Closes the front of a camera tube on an outdoor robot, holds the thermal camera's window and shades it. Datum: the tube's axis at the cap's rear face; y is up.

- Tube outline: a half circle of 57 mm radius above the axis, upright sides down to y -32, then tapering to a flat, 62 mm wide, at y -65.
- M4 threads in the tube at (±42, 26) and (±39, -43). A flat rubber seal lies between.
- The window comes in a ring: flange 76 x 3 mm, with a 69.6 mm spigot 3 mm long behind it. It is glued in from the front, which also seals it, and should end flush.
- Clear view: 30° to every side from a 50 mm opening.
- High sun and rain must be kept off the window; water must not collect in front of it.
- IP55, hand knocks. 300 a year.

At 300 a year I mill the cap and its visor in one piece from 6061 plate. That needs no casting tool and leaves no joint between them.

The face is 10 mm thick. A recess, 76.4 mm wide and 3 mm deep, takes the ring's flange flush, with a 70 mm hole behind it for the spigot. Screw heads sink into 8 mm counterbores, with 5.5 mm of metal left under them.

The visor continues the tube's outline with a 3 mm wall. It stands 34 mm proud at the top and slopes back to nothing at y -32. Below that there is no rim, so water runs off. From the edge of the 50 mm opening, the visor's tip lies about 37° up, outside the 30° view.

The upper counterbores pass the visor's inner face by only 0.6 mm, so they are milled along the tube's axis in the same setting.

The part in CadQuery (millimetres):

```python
"""Thermal cap."""

import cadquery as cq

CLEAR = {3: 3.4, 4: 4.5, 5: 5.5, 6: 6.6, 8: 9, 10: 11}
COUNTERBORE = {3: 6.5, 4: 8, 5: 9.5}


def pair(x, y):
    return [(-x, y), (x, y)]


TUBE_R = 57
TUBE_WALL = 3
TUBE_KNEE = -32
TUBE_KEEL_W = 31
TUBE_KEEL = -65
TUBE_PORTS = pair(42, 26) + pair(39, -43)
CAP_T, HOOD_REACH, WINDOW_D, WINDOW_T, WINDOW_CLEAR, CAP_SCREW_SEAT = 10, 34, 76, 3, 70, 5.5


def tube_outline(z=0):
    return (
        cq.Workplane("XY", origin=(0, 0, z))
        .moveTo(-TUBE_R, 0)
        .lineTo(-TUBE_R, TUBE_KNEE)
        .lineTo(-TUBE_KEEL_W, TUBE_KEEL)
        .lineTo(TUBE_KEEL_W, TUBE_KEEL)
        .lineTo(TUBE_R, TUBE_KNEE)
        .lineTo(TUBE_R, 0)
        .threePointArc((0, TUBE_R), (-TUBE_R, 0))
        .close()
    )


bore = tube_outline(CAP_T).offset2D(-TUBE_WALL, "intersection").extrude(HOOD_REACH)

hood_slope = (
    cq.Workplane("YZ")
    .moveTo(-TUBE_R * 2, CAP_T)
    .lineTo(TUBE_KNEE, CAP_T)
    .lineTo(TUBE_R, CAP_T + HOOD_REACH)
    .lineTo(-TUBE_R * 2, CAP_T + HOOD_REACH)
    .close()
    .extrude(TUBE_R * 2, both=True)
)

result = (
    tube_outline()
    .extrude(CAP_T + HOOD_REACH)
    .cut(bore)
    .cut(hood_slope)
    .copyWorkplane(cq.Workplane("XY", origin=(0, 0, CAP_T)))
    .pushPoints([(0, 0)])
    .cboreHole(WINDOW_CLEAR, WINDOW_D + 0.4, WINDOW_T)
    .pushPoints(TUBE_PORTS)
    .cboreHole(CLEAR[4], COUNTERBORE[4], CAP_T - CAP_SCREW_SEAT)
)
```
